Design the large gear that drives the base reducer of a robot arm.

Heights are from the face of the reducer's hollow input, on which the gear sits. That input has a 54 mm spigot, 4 mm high, and six M5 threads on a 68 mm circle, 10.5 mm deep. The driving pinion has 29 teeth of module 1.5, 20° pressure angle; its axis is 96 mm away, and its teeth span from 3.5 mm below the face to 17.5 mm above it. A ball bearing, 50 × 65 × 7 mm, steadies the gear's upper end; its inner ring starts at 23 mm and its outer ring is free to slide. A fixed steel sleeve of 40 mm diameter passes up the middle. The housing leaves 164 mm across and 21 mm of height for the teeth.

The gear passes 38 N·m at peak and turns at up to 1,080 rpm, in the reducer's grease. Yearly need: 500.

Centre distance and pinion fix the teeth: 2 × 96 / 1.5 − 29 = 99, with a tip diameter of 151.5 mm. At 38 N·m the tooth force is 38 / 0.074 = 510 N. A face of 16 mm carries that easily, lies wholly within the pinion's width and leaves 5 mm under the housing. The teeth are thinned by 0.08 mm for running play.

The blank is turned from 16MnCr5, hobbed and case-hardened, so that the flanks last against the faster pinion. Hardening shifts sizes by some hundredths of a millimetre, so the pilot bore and the journal keep stock until then and are hard-turned to size afterwards, with the gear held by its teeth.

A 54 mm pilot bore, 5 mm deep, centres the gear on the input's spigot. Six holes on the 68 mm circle have counterbores 5 mm deep, which sink the screw heads flush. Above the teeth a hub of 54 mm rises to the bearing's shoulder at 23 mm, then a journal of 50.01 mm takes the inner ring with a light press. The through bore of 44 mm clears the fixed sleeve by 2 mm all round.

The model, in CadQuery:

```python
"""J1 centre gear."""

import math
import cadquery as cq

LEAD = 0.5  # lead-in chamfer of seats and spigots
JOURNAL_GRIP = 0.01
CLEAR = {3: 3.4, 4: 4.5, 5: 5.5, 6: 6.6, 8: 9, 10: 11, 14: 15.5}


def polar(radius, angle):
    return radius * math.cos(math.radians(angle)), radius * math.sin(math.radians(angle))


def half_section(*steps):
    """Half the section of a round piece about Z, from (diameter, z) pairs."""
    return cq.Workplane("XZ").polyline([(d / 2, z) for d, z in steps]).close()


GEAR_MODULE, GEAR_TEETH, BACKLASH = 1.5, 99, 0.08
GEAR_Z, GEAR_WIDTH, GEAR_PILOT, GEAR_BORE = 288, 16, (54, 4), 44
GEAR_BEARING, GEAR_BEARING_Z = (50, 65, 7), 311


def involute_gear(teeth):
    """The outline of a spur gear of 20 degrees, with a tooth on +x."""
    pitch = GEAR_MODULE * teeth / 2
    base, root, tip = pitch * math.cos(math.radians(20)), pitch - 1.25 * GEAR_MODULE, pitch + GEAR_MODULE

    def unwound(r):
        a = math.acos(min(base / r, 1))
        return math.tan(a) - a

    def half(r):
        return math.degrees((math.pi * GEAR_MODULE - 2 * BACKLASH) / (4 * pitch) + unwound(pitch) - unwound(r))

    outline = cq.Workplane("XY").moveTo(*polar(root, -half(root)))
    for k in range(teeth):
        at = 360 * k / teeth
        rising, falling = [[polar(r, at + way * half(r)) for r in (root, pitch, tip)] for way in (-1, 1)]
        if k:
            outline = outline.lineTo(*rising[0])
        outline = (
            outline.threePointArc(rising[1], rising[2])
            .lineTo(*falling[2])
            .threePointArc(falling[1], falling[0])
        )
    return outline.close()


GEAR_SHOULDER, GEAR_SINK = GEAR_BEARING_Z - GEAR_Z, 5
GEAR_END, GEAR_JOURNAL = GEAR_SHOULDER + GEAR_BEARING[2], GEAR_BEARING[0] + JOURNAL_GRIP
GEAR_INSIDE = [(GEAR_PILOT[0] + 2 * LEAD, 0), (GEAR_PILOT[0], LEAD), (GEAR_PILOT[0], GEAR_PILOT[1] + 1), (GEAR_BORE, GEAR_PILOT[1] + 1), (GEAR_BORE, GEAR_END)]

hub = (
    cq.Workplane("XY")
    .circle(54 / 2)
    .extrude(GEAR_SHOULDER)
    .union(cq.Workplane("XY").circle(GEAR_JOURNAL / 2).extrude(GEAR_END))
    .faces(">Z")
    .edges()
    .chamfer(LEAD)
)
bore = half_section((0, 0), *GEAR_INSIDE, (0, GEAR_END)).revolve(360, (0, 0), (0, 1))

gear = (
    involute_gear(GEAR_TEETH)
    .extrude(GEAR_WIDTH)
    .union(hub)
    .cut(bore)
)
gear = (
    gear.copyWorkplane(cq.Workplane("XY", origin=(0, 0, GEAR_WIDTH)))
    .polarArray(68 / 2, 0, 360, 6)
    .cboreHole(CLEAR[5], 9.5, GEAR_SINK)
)

result = gear
```
